Our winch has M8 threads in its feet, facing down, on 124 by 76 mm. It sits in a well whose floor nobody can reach from below. Design what goes between.

Take the centre of the feet as datum, x across, y rearward. Two ribs in the well carry M10 threads at x ±92, y ±62, and keep 25 mm free under your part. The well leaves x ±205 and y −87 to +83. Above, the winch's motor and gear are cylinders up to 53 mm in radius along x, their axis 59 mm above the feet. The M10 screws must go in from above with the winch in place.

The rope pulls forward with 15 kN, up to 36 mm above the feet. Rain runs through the well. One per vehicle, 20 a year.

A flat adapter plate solves the access. The winch is bolted to it from below on the bench, and both are then screwed down from above. The M10 heads, 16 mm across, begin 54 mm from the winch's axis, so they just clear the 53 mm housings.

The pull tips the winch with 15 kN × 36 mm = 540 Nm. Over 76 mm that lifts each rear foot with 3.6 kN, 30 mm sideways from its screw: 107 Nm. Half of the plate, 72 mm wide and 10 mm thick, then sees about 100 MPa at the foot's hole, so 10 mm of 6061-T6 does.

The plate is 210 by 144 mm with 8 mm corners, laser-cut with all eight holes: 9 mm for the feet, 11 mm for the ribs. The clearance takes up the scatter of the welded ribs.

The part in build123d (millimetres):

```python
"""Winch plate. The winch is bolted to it on the bench, and both are screwed down from above.

The origin lies under the centre of the feet, on the plate's underside; the feet stand on its top, at z = 10.
"""

from build123d import *

SIDES = (1, -1)  # the vehicle's left and right
Z = (0, 0, 1)
CLEAR = {3: 3.4, 4: 4.5, 5: 5.5, 6: 6.6, 8: 9, 10: 11, 12: 13.5, 16: 17.5}  # ISO 273, medium
WINCH_FEET = [(a * 62, b * 38) for a in SIDES for b in SIDES]
WINCH_RIB_X = 92
WINCH_PLATE = (105, 72)
WINCH_PLATE_T = 10
WINCH_SCREWS = [(a * WINCH_RIB_X, b * 62) for a in SIDES for b in SIDES]


def outline(points, plane=Plane.XY):
    """A face through (u, v) or (u, v, corner radius)."""
    if sum(a[0] * b[1] - b[0] * a[1] for a, b in zip(points, [*points[1:], points[0]])) < 0:
        points = points[::-1]
    with BuildSketch() as sketch:
        Polygon(*[p[:2] for p in points], align=None)
        for u, v, *radius in points:
            if radius:
                fillet(sketch.vertices().sort_by_distance((u, v, 0))[0], radius[0])
    return plane * sketch.sketch


def rounded(u0, u1, v0, v1, radius=0, plane=Plane.XY):
    corner = (radius,) if radius else ()
    return outline([(u0, v0, *corner), (u1, v0, *corner), (u1, v1, *corner), (u0, v1, *corner)], plane)


def at(point, way=Z, x_way=None):
    """A place whose z axis points that way."""
    return Plane(origin=point, x_dir=x_way, z_dir=way).location


def rounds(points, d, length, way=Z, mode=Mode.ADD):
    """Cylinders that start at the points."""
    with Locations(*[at(p, way) for p in points]):
        Cylinder(d / 2, length, align=(Align.CENTER, Align.CENTER, Align.MIN), mode=mode)


def holes(points, d, depth, way=Z):
    rounds(points, d, depth, way, Mode.SUBTRACT)


def level(points, z):
    return [(x, y, z) for x, y in points]


x, y = WINCH_PLATE
with BuildPart() as part:
    extrude(rounded(-x, x, -y, y, 8), WINCH_PLATE_T)
    holes(level(WINCH_FEET, 0), CLEAR[8], WINCH_PLATE_T)
    holes(level(WINCH_SCREWS, 0), CLEAR[10], WINCH_PLATE_T)

result = part.part
```
